- Job: the rear leg frame of a folding garden recliner, one piece for both sides, joined across at the floor.
- Datum: the hinge to the front legs. The leg's upper axis passes 25 mm behind it, sloping 47 degrees down to the rear. Lengths run down that axis from the point nearest the hinge.
- Side planes: 592 mm apart.
- At 22 mm, 4 mm toward the hinge: a 6 mm rivet holds the hinge fork.
- At 208 mm: a 6 mm rivet holds a stop collar.
- Below the collar, a sleeve with a 22.6 mm bore slides on the leg. Its lower end reaches 425 mm.
- Floor bar: axis 436 mm behind and 514 mm below the hinge. Feet with 4.7 mm pegs sit 211 mm either side of the middle. The pegs enter the bar from below, 35 degrees toward the front.
- Folded, the leg swings 66 degrees to lie along the straight front leg, as flat as possible.
- Load: up to 590 N at each foot, 242 mm behind the sleeve's middle.
- Outdoors, in rain. 100,000 a year.

The sleeve's bore settles the outside at 22 mm, so strength has to come from the wall. 590 N x 242 mm is 143 N m; with 1.8 mm of wall (534 mm³) that is 267 MPa, and S355 steel carries it. A 1.4 mm wall would reach 325 MPa.

One tube is CNC bent into a U, with 62 mm radii at the floor bar. Each side also bends by 14 degrees at 450 mm, on a 200 mm radius. That bend begins at 425 mm, just where the sleeve's travel ends. It lets the floor bar fold to about 25 mm from the front leg's plane; a straight leg would leave it about 80 mm off.

The rivet holes are 6.4 mm. The collar's lie on the neutral axis, where bending does not stress them. The upper ones are 12 mm from the tube's end. The floor bar has 5 mm holes for the two pegs and one underneath to drain. The tube is powder coated after drilling.

CAD program (FreeCAD, mm):

```python
"""Rear leg. The origin is the middle of the floor bar's axis, with Y to the rear and Z up."""

from math import acos, cos, radians, sin, tan
import FreeCAD as App
import Part
from FreeCAD import Vector

TUBE = 22
LEG_X = 296  # middle plane of legs and armrests
REAR_WALL = 1.8
LEG_BEND, KINK_BEND = 62, 200
PIN_HOLE = 6.4
BLIND_HOLE = 5
COLLAR_LONG = 24
FLOOR_BAR_Z, FRONT_FOOT_Y, REAR_FOOT_Y = 15, -326, 383
FRONT_ANGLE, HINGE_AT = 62, 582  # from the front leg's floor bar
REAR_ANGLE, REAR_TOP_AT, BLOCK_AT, KINK_AT = -47, 10, 258, 450  # from the leg hinge
FORK_REACH = 25
FORK_RIVET_AT, FORK_RIVET_DROP = 22, 4  # on the flat sides of the hinge fork; riveted, since the nylon sleeve goes on first and bears no welding or baking
SLEEVE_SPAN = (-38, 34)
GLIDE_X = 211
GLIDE_TURN = -35
X = Vector(1, 0, 0)
R = TUBE / 2


def way(angle):
    return Vector(0, cos(radians(angle)), sin(radians(angle)))


def step(point, angle, along, across=0):
    return point + way(angle) * along + way(angle + 90) * across


FRONT_FOOT, REAR_FOOT = Vector(0, FRONT_FOOT_Y, FLOOR_BAR_Z), Vector(0, REAR_FOOT_Y, FLOOR_BAR_Z)
HINGE = step(FRONT_FOOT, FRONT_ANGLE, HINGE_AT)
FORK = step(HINGE, REAR_ANGLE, 0, FORK_REACH)
BLOCK, KINK = step(FORK, REAR_ANGLE, BLOCK_AT), step(FORK, REAR_ANGLE, KINK_AT)
FORK_PIN, COLLAR_PIN = step(FORK, REAR_ANGLE, FORK_RIVET_AT, -FORK_RIVET_DROP), step(BLOCK, REAR_ANGLE, SLEEVE_SPAN[0] - COLLAR_LONG / 2)


def bends(points, radii):
    """Each corner as the start, middle and end of its bend."""
    for before, corner, after, radius in zip(points, points[1:], points[2:], radii):
        a, b = (corner - before).normalize(), (after - corner).normalize()
        half = acos(a.dot(b)) / 2
        middle = corner + (b - a).normalize() * (radius * (1 / cos(half) - 1))
        yield corner - a * (radius * tan(half)), middle, corner + b * (radius * tan(half))


def route(points, radii):
    edges, at = [], points[0]
    for start, middle, end in bends(points, radii):
        edges += [Part.makeLine(at, start), Part.Arc(start, middle, end).toShape()]
        at = end
    return Part.Wire([*edges, Part.makeLine(at, points[-1])])


def rear_path():
    side = [step(FORK, REAR_ANGLE, REAR_TOP_AT) - REAR_FOOT, KINK - REAR_FOOT, Vector(0, 0, 0)]
    return [p - X * LEG_X for p in side] + [p + X * LEG_X for p in side[::-1]], [KINK_BEND, LEG_BEND, LEG_BEND, KINK_BEND]


points, radii = rear_path()
path = route(points, radii)
outer, inner = [
    path.makePipeShell([Part.Wire([Part.makeCircle(r, points[0], points[1] - points[0])])], True, False)
    for r in (R, R - REAR_WALL)
]
tube = outer.cut(inner)

# rivet holes for fork and collar, across both sides
pins = [FORK_PIN - REAR_FOOT, COLLAR_PIN - REAR_FOOT]
pin_holes = [
    Part.makeCylinder(PIN_HOLE / 2, 2 * (LEG_X + TUBE), p - X * (LEG_X + TUBE), X)
    for p in pins
]

# through one wall, for the glides' pegs and rain
glide_holes = [
    Part.makeCylinder(BLIND_HOLE / 2, TUBE, Vector(x, 0, 0), way(GLIDE_TURN - 90))
    for x in (-GLIDE_X, GLIDE_X)
]
rain_hole = Part.makeCylinder(BLIND_HOLE / 2, TUBE, Vector(0, 0, 0), Vector(0, 0, -1))

result = tube.cut([*pin_holes, *glide_holes, rain_hole])
Part.show(result)
```
